This lower half of a toy's hand controller carries all its contents, within 100 x 80 mm, for 20,000 toys a year; x runs toward the lead from the joint between cover and battery lid, z up from the underside. Two AA cells lie crosswise, opposite ways, at x -8.8 and -28.3, z 9.4, between 6.2 x 0.3 contact plates at y ±28.3; two sticks pivot on 3 mm pins at x 18, y ±11, z 14.5, each with a tail 12.7 down between two springs, 4.4 across and 7 long; four switch leaves sit at x 12 and 24, y ±25, z 8, and two bars at x 5.5, z 8.9 and x 30.5, z 10.2. A ribbon of four 1.2 cores leaves at z 15.3 and gets pulled, the lid's M2 screw needs a 3 x 4 insert at x -39, and a thumb's 30 N mustn't bow the cover, whose free edge lies at x 0.1 with its underside at z 19.5. Four 2 mm tapping screws hold the cover, at x 39, y ±29 and x 4.5, y ±32.6. A spring, 5.2 across, fills the 6.3 between each cell's minus end and its plate, and a 4 x 0.4 washer above the insert keeps the lid's screw in the lid.

The case is an open polystyrene tray, 89 x 72 x 18 mm with 1.5 walls. Every seat inside points upward, so a plain two-part mould forms it and the bench loads it from above. For the mould's sake the four cradles under the sticks' pins are only 0.9 thick: at 1.2 they would overhang their pockets' outer walls by 0.11, a ledge that such a mould can't release.

Cheeks stand 0.7 proud of each contact plate. Only a cell's pip reaches in between them, so a cell put in backward makes no contact at the plus end. Moulded marks show the poles.

Leaves and bars sit on 4.2 mm screw bosses, with 1.5 pegs that stop them from turning. Each stick's springs lie on rails in a pocket, and its tail swings between them.

The cover's free edge would bow under a thumb, so two posts, 1.2 x 3, rise from the partition to z 19.5 and carry it.

The ribbon enters by a slot open at the rim and makes a full turn round two 5.85 posts, so that friction takes most of a pull.

The part in CadQuery (millimetres):

```python
"""Controller case."""

from math import copysign, radians, sin, sqrt, tan
import cadquery as cq

LEFT, RIGHT = 1, -1
SIDES = (RIGHT, LEFT)
WALL = 1.2
DRAFT = 1
PIN_DRAFT = 0.6  # bosses, deep bores and shallow shells
LEAD_IN = 0.3
PILOT_D = 1.6
PILOT_DEEP = 6.4
BOSS_D = 4.2
CABLE_SLOT_W = 2.6
WIRE_D, SNUB_D, THROAT_D = 1.2, 6, 3
CASE_X, CASE_Y, CASE_H, CASE_R, CASE_WALL, COVER_H = (-43, 46), 36, 18, 6, 1.5, 3
PAD_SNUB_X, PAD_RIBBON_Z = 39.5, 15.3
CELL_D, CELL_L, CELL_Z = 14.3, 50.3, 9.4  # AA, IEC R6: 49.2 to 50.5 long, with a pip of 5.5 x 1 or more
CELLS = (-8.8, LEFT), (-28.3, RIGHT)  # x, and the side of the plus end
COVER_SCREWS = [(x, side * y) for x, y in ((39, 29), (4.5, 32.6)) for side in SIDES]
COVER_POST_X, COVER_POST_Y = (0.1, 1.3), (4, 7)  # under the cover's open edge, between the plus bar and the lid's hooks
LID_SCREW = (-39, 0)
LID_BOSS_D = 6
INSERT_D = 3
INSERT_L = 4
WASHER_D = 4
WASHER_T = 0.4
STICK_X = 18
STICK_Y = 11
STICK_Z = 14.5
STICK_W = 4
STICK_PIN_D = 3
STICK_PLAY = 0.2
STICK_WELL_Z = 13.5
STICK_TAIL_W = 2.4
STICK_TAIL_T = 1.8
STICK_SPRING_D = 4.4
STICK_SPRING_L = 7
STICK_SPRING_Z = 4.6
STICK_RAIL_Y = 1.2  # the springs lie on two rails, one each side of the tail
STRIP = 0.3
CLOCK_PEG_D = 1.5
LEAF_W = 4.4
LEAF_X = 6
LEAF_SCREW_Y = 25
LEAF_Z = 8
LEAF_L = 21.6
LEAF_RISE = 5
LEAF_PEG = 4
BAR_SCREW_X = 12.5
CONTACT_GAP = 0.7
CONTACT_W = 6.2
CONTACT_Y = 28.3
HOLDER_Z, POLE_RIB, POLE_MARK = 12.5, 0.7, (5, 1, 0.3)  # only a cell's pip reaches between the ribs to a plate


def slope(angle):
    return tan(radians(angle))


SNUB_R = (SNUB_D + WIRE_D) / 2
SNUB_POSTS = (SNUB_R, SNUB_D), (3 * SNUB_R, SNUB_D), (4 * SNUB_R + (WIRE_D + THROAT_D) / 2, THROAT_D)  # distance from the slot's middle; diameter


def grown(span, by):
    return min(span) - by, max(span) + by


def sided(span, side, about=0):
    return tuple(sorted(about + side * v for v in span))


def block(x, y, tip, root, draft=DRAFT):
    """A block that measures x by y at the height of its tip and widens by the draft toward its root."""
    wider = abs(tip - root) * slope(draft)
    length, width = max(x) - min(x), max(y) - min(y)
    return (
        cq.Workplane("XY", origin=(sum(x) / 2, sum(y) / 2, root))
        .rect(length + 2 * wider, width + 2 * wider)
        .workplane(offset=tip - root)
        .rect(length, width)
        .loft(ruled=True)
    )


def turned(x, y, points):
    """Revolves an (r, z) outline about the upright axis through (x, y)."""
    return cq.Workplane("XZ", origin=(x, y, 0)).polyline(points).close().revolve(360, (0, 0, 0), (0, 1, 0))


def post(x, y, d, tip, root, draft=PIN_DRAFT):
    """A round boss or core pin, d across at its tip."""
    return turned(x, y, [(0, root), (d / 2 + abs(tip - root) * slope(draft), root), (d / 2, tip), (0, tip)])


def pilot(x, y, mouth, end):
    """The core of a hole for a tapping screw, with a lead-in at its mouth."""
    r = (PILOT_D - 0.05) / 2
    wide = r + (mouth - end - LEAD_IN) * slope(PIN_DRAFT)
    return turned(x, y, [(0, mouth), (r + LEAD_IN, mouth), (wide, mouth - LEAD_IN), (r, end), (0, end)])


def case_block(depth, inset=0):
    """The case's outline, extruded down from its rim and narrowed by the draft."""
    outline = (
        cq.Sketch()
        .rect(CASE_X[1] - CASE_X[0] - 2 * inset, 2 * (CASE_Y - inset))
        .vertices()
        .fillet(CASE_R - inset)
    )
    return cq.Workplane("XY", origin=(sum(CASE_X) / 2, 0, CASE_H)).placeSketch(outline).extrude(-depth, taper=DRAFT)


LEAF_TIP_Z = LEAF_Z + STRIP + LEAF_L * sin(radians(LEAF_RISE))  # the minus bar's underside
PLUS_BAR_Z = LEAF_TIP_Z - 2 * STRIP - CONTACT_GAP
LEAF_SCREWS = [(STICK_X + way * LEAF_X, side * LEAF_SCREW_Y) for side in SIDES for way in (-1, 1)]
BAR_SCREWS = (STICK_X - BAR_SCREW_X, 0, PLUS_BAR_Z), (STICK_X + BAR_SCREW_X, 0, LEAF_TIP_Z)
CELLS_X = [x for x, _ in CELLS]
INSERT_Z, PAD_SLOT_Z = CASE_H - WASHER_T - 0.2, PAD_RIBBON_Z - 2 * WIRE_D - 0.1
# thin enough to stand wholly on the pockets' walls
CRADLES = [grown((side * STICK_Y + way * (STICK_W / 2 + STICK_PLAY + CASE_WALL / 2 + 0.1),) * 2, 0.45) for side in SIDES for way in (-1, 1)]

floor = CASE_WALL / 2
case = case_block(CASE_H).faces("<Z").edges().fillet(1.5)
case = case.cut(case_block(CASE_H - CASE_WALL, CASE_WALL))
case = case.union(block((-WALL / 2, WALL / 2), grown((0, 0), CASE_Y - 1), CASE_H - 4, floor, PIN_DRAFT))
# two posts on the partition carry the cover, so that a thumb can't press the minus bar and the leaves down onto the plus bar
for side in SIDES:
    case = case.union(block(COVER_POST_X, sided(COVER_POST_Y, side), CASE_H + COVER_H - CASE_WALL, floor, PIN_DRAFT))

# a peg clocks each leaf, and one both bars
case = case.union(block((BAR_SCREWS[0][0], STICK_X + LEAF_X + LEAF_W / 2), (-WALL / 2, WALL / 2), PLUS_BAR_Z, floor, PIN_DRAFT))
for x, y in LEAF_SCREWS:
    case = case.union(block(grown((x, x), WALL / 2), sided((0, LEAF_PEG), copysign(1, y), y), LEAF_Z, floor, PIN_DRAFT))
for x, y, seat, strip in (*((x, y + copysign(LEAF_PEG, y), LEAF_Z, LEAF_Z) for x, y in LEAF_SCREWS), (STICK_X, 0, PLUS_BAR_Z, LEAF_TIP_Z)):
    peg = [
        (0, seat),
        (CLOCK_PEG_D / 2, seat),
        (CLOCK_PEG_D / 2, strip + 2 * STRIP),
        (CLOCK_PEG_D / 2 - LEAD_IN, strip + 4 * STRIP),
        (0, strip + 4 * STRIP),
    ]
    case = case.union(post(x, y, CLOCK_PEG_D + 0.6, seat, floor)).union(turned(x, y, peg))
for x, y, z in (*((x, y, CASE_H) for x, y in COVER_SCREWS), *((x, y, LEAF_Z) for x, y in LEAF_SCREWS), *BAR_SCREWS):
    case = case.union(post(x, y, BOSS_D, z, floor)).cut(pilot(x, y, z, z - PILOT_DEEP))
    if z == CASE_H:
        case = case.cut(post(x, y, BOSS_D - 1.8, z - PILOT_DEEP - WALL, 0))

# the lid's boss, for its insert and its screw's washer
case = (
    case.union(post(*LID_SCREW, LID_BOSS_D, CASE_H, floor))
    .cut(post(*LID_SCREW, WASHER_D + 0.3, INSERT_Z, CASE_H))
    .cut(post(*LID_SCREW, INSERT_D, INSERT_Z - INSERT_L - 0.8, INSERT_Z, draft=0))
    .cut(post(*LID_SCREW, LID_BOSS_D - 2 * CASE_WALL, INSERT_Z - INSERT_L - 0.8 - CASE_WALL, 0))
)

# under each stick a pocket holds two springs on rails and against lips, between which its tail swings below their lowest wire
lip, pocket_top = STICK_TAIL_W / 2, STICK_SPRING_Z + STICK_SPRING_D / 2 + 0.5
rail_top = STICK_SPRING_Z - sqrt((STICK_SPRING_D / 2) ** 2 - STICK_RAIL_Y ** 2) - 0.05
for side in SIDES:
    y = side * STICK_Y
    case = case.union(block(grown((STICK_X,) * 2, lip + STICK_SPRING_L + WALL), grown((y, y), STICK_SPRING_D / 2 + 0.2 + WALL), pocket_top, floor, PIN_DRAFT))
    case = case.cut(block(grown((STICK_X,) * 2, 2 * lip), grown((y, y), STICK_TAIL_T / 2 + STICK_PLAY), CASE_WALL, pocket_top, PIN_DRAFT))
    for way in (-1, 1):
        case = case.cut(block(sided((lip + 0.02, lip + STICK_SPRING_L - 0.02), way, STICK_X), grown((y, y), STICK_SPRING_D / 2 + 0.15), CASE_WALL, pocket_top, PIN_DRAFT))
    for way in (-1, 1):
        case = case.union(block(grown((STICK_X,) * 2, lip + STICK_SPRING_L + WALL / 2), sided((STICK_RAIL_Y, STICK_SPRING_D / 2 + WALL / 2), way, y), rail_top, floor, PIN_DRAFT))
for y in CRADLES:
    case = case.union(block(grown((STICK_X,) * 2, STICK_PIN_D / 2 + WALL), y, STICK_WELL_Z - STICK_PLAY, pocket_top, PIN_DRAFT))
# the seat for both sticks' trunnions, open upward
trunnion_d = STICK_PIN_D + STICK_PLAY
case = case.cut(
    cq.Workplane("XZ")
    .center(STICK_X, STICK_Z + 1)
    .slot2D(2 + trunnion_d, trunnion_d, 90)
    .extrude(STICK_Y + STICK_W + 1, both=True)
)

# cradles for the cells; channels for their contacts, whose cheeks stand proud of the plates; plus and minus marks
cells = cq.Workplane("XZ").pushPoints([(x, CELL_Z) for x in CELLS_X]).circle((CELL_D + 0.2) / 2).extrude(CASE_Y, both=True)
mark_l, mark_w, mark_h = POLE_MARK
for side in SIDES:
    cradle = block((CELLS_X[1] - CELL_D / 2, CELLS_X[0] + CELL_D / 2), grown((side * CELL_L / 3,) * 2, WALL / 2), CELL_Z - 3, floor)
    case = case.union(cradle.cut(cells))
    for x, plus in CELLS:
        case = (
            case.union(block(grown((x, x), CONTACT_W / 2 + 1.1), sided((CONTACT_Y - POLE_RIB, CONTACT_Y + STRIP + WALL), side), HOLDER_Z, floor, PIN_DRAFT))
            .union(block(grown((x, x), 0.45), sided((CONTACT_Y + 1, CASE_Y - 1), side), HOLDER_Z, floor, PIN_DRAFT))
            .cut(block(grown((x, x), CONTACT_W / 2 + 0.05), sided((CELL_L / 2, CONTACT_Y + STRIP), side), CASE_WALL, HOLDER_Z, PIN_DRAFT))
        )
        for size in ((mark_l, mark_w), (mark_w, mark_l)) if side == plus else ((mark_l, mark_w),):
            case = case.union(cq.Workplane("XY", origin=(x, side * (CELL_L / 2 - 3), CASE_WALL)).rect(*size).extrude(mark_h))

# the ribbon's posts, in a row, braced by ribs that stop short of the ribbon
snub_top = CASE_H + 0.5
case = case.union(block(grown((PAD_SNUB_X,) * 2, 1), sided((SNUB_POSTS[0][0], SNUB_POSTS[-1][0]), RIGHT), PAD_SLOT_Z, floor, PIN_DRAFT))
for distance, d in SNUB_POSTS:
    y = RIGHT * distance
    case = case.union(block((PAD_SNUB_X, CASE_X[1] - 1), grown((y, y), 0.45), PAD_SLOT_Z, floor, PIN_DRAFT))
    case = case.union(post(PAD_SNUB_X, y, d - 0.15, snub_top, floor))
    if d == SNUB_D:
        case = case.cut(post(PAD_SNUB_X, y, d - 2 * WALL - 0.3, CASE_WALL, snub_top))
# the ribbon's slot
case = case.cut(block(grown((CASE_X[1],) * 2, CASE_WALL + 0.5), grown((0, 0), CABLE_SLOT_W / 2), PAD_SLOT_Z, CASE_H + 1))

result = case
```
